Rain must not enter an outdoor robot (IP54, -20 to 40 °C) at either side edge of its removable nose cover. Take as datum the corner where the top edge of the 4.76 mm thick chassis wall, level until then, begins to fall forward at 43 degrees. The cover's sloped sheet runs parallel to that falling edge, 10.2 mm off it, and ends in an upright lip whose inner face is 136.5 mm ahead of the datum. The lip lies against the chassis's front wall, which is 4.6 mm thick with its skin and has its top edge 118 mm below the datum. Behind the slope the cover stands upright, its inner face 1.5 mm behind the datum. There it faces a side panel's flange across a 3 mm slit, from 8 to 179 mm above the datum. The flange lies on a post inside the wall, whose front face is 6 mm behind the datum and runs on down past the wall's top edge. One seal per edge has to close slope and slit together, and come off with the cover. Yearly need: 80.

Two gaps of very different width meet at one corner, and a joint between two strips there would be the first place to leak. I therefore cut the whole seal in one piece from 10 mm closed-cell foam sheet. The laser follows any outline, so the shape needs no tool.

The sheet's thickness lies across the robot. The foam is then about twice as wide as the 4.76 mm wall edge that presses into it. Its outer face is flush with the wall's, so the spare width lies inside: a cover that sits 1 mm to one side bares 1 mm of one wall's edge, and the other 3.8 mm still seal.

Along the slope the foam is 13.8 mm deep for a gap of 10.2 mm, a squeeze of about a quarter. In the slit a tongue 4.2 mm deep is pressed to 3 mm, a little more than a quarter. Both parts thus push back about equally. The front end fills the corner behind the cover's lip. The seal is glued to the cover and lifts off with it.

The part in CadQuery (millimetres):

```python
"""Nose seal. It also rises in the slit between the cover and the side panel's flange.

y points forward and z up. The brief's datum lies at y = 330, z = 438; x = 0 is the middle of the foam's thickness."""

import math
import cadquery as cq

SHEET = 1.52
TUB_T = 3.04
DECK_T = 12.7
NOSE_Y = 465
CHASSIS_TOP = 438
NOSE_SLOPE = 43
BODY_Y = 330
BODY_TOP = 632
NOSE_Z = 454
FASCIA_TOP = 320
TAIL_Z = 446
DECK_Z = BODY_TOP - SHEET
FALL = math.tan(math.radians(NOSE_SLOPE))
POST = 30
POST_Y = 309
POST_FACE = POST_Y + POST / 2
END_SEAL = 10
NOSE_SQUEEZE = 5
RETURN_TOP = DECK_Z - DECK_T - 0.5


def end_seal(knee, tip, squeeze, at_tip, at_post):
    """Foam between a sloped sheet and the chassis wall. knee: where the sheet's outside begins to fall; tip: where the foam ends; then the corners of its two ends."""
    sheet, wall = knee[1] - SHEET / math.cos(math.radians(NOSE_SLOPE)), CHASSIS_TOP - squeeze
    top, foot, toe = (knee[0] - SHEET, sheet + SHEET * FALL), (tip, sheet - (tip - knee[0]) * FALL), at_tip[-1][0] if at_tip else tip
    return (
        cq.Workplane("YZ")
        .polyline([top, foot, *at_tip, (toe, wall - (toe - BODY_Y) * FALL), (BODY_Y, wall), (POST_FACE - 0.5, wall), *at_post])
        .close()
        .extrude(END_SEAL / 2, both=True)
    )


tip, lap = NOSE_Y + SHEET, POST_FACE + 0.3
slit = [(POST_FACE - 0.5, TAIL_Z), (lap, TAIL_Z + 1), (lap, RETURN_TOP), (BODY_Y - SHEET, RETURN_TOP)]

result = end_seal((BODY_Y, NOSE_Z), tip, NOSE_SQUEEZE, [(tip, FASCIA_TOP), (NOSE_Y - TUB_T - 0.5, FASCIA_TOP)], slit)
```
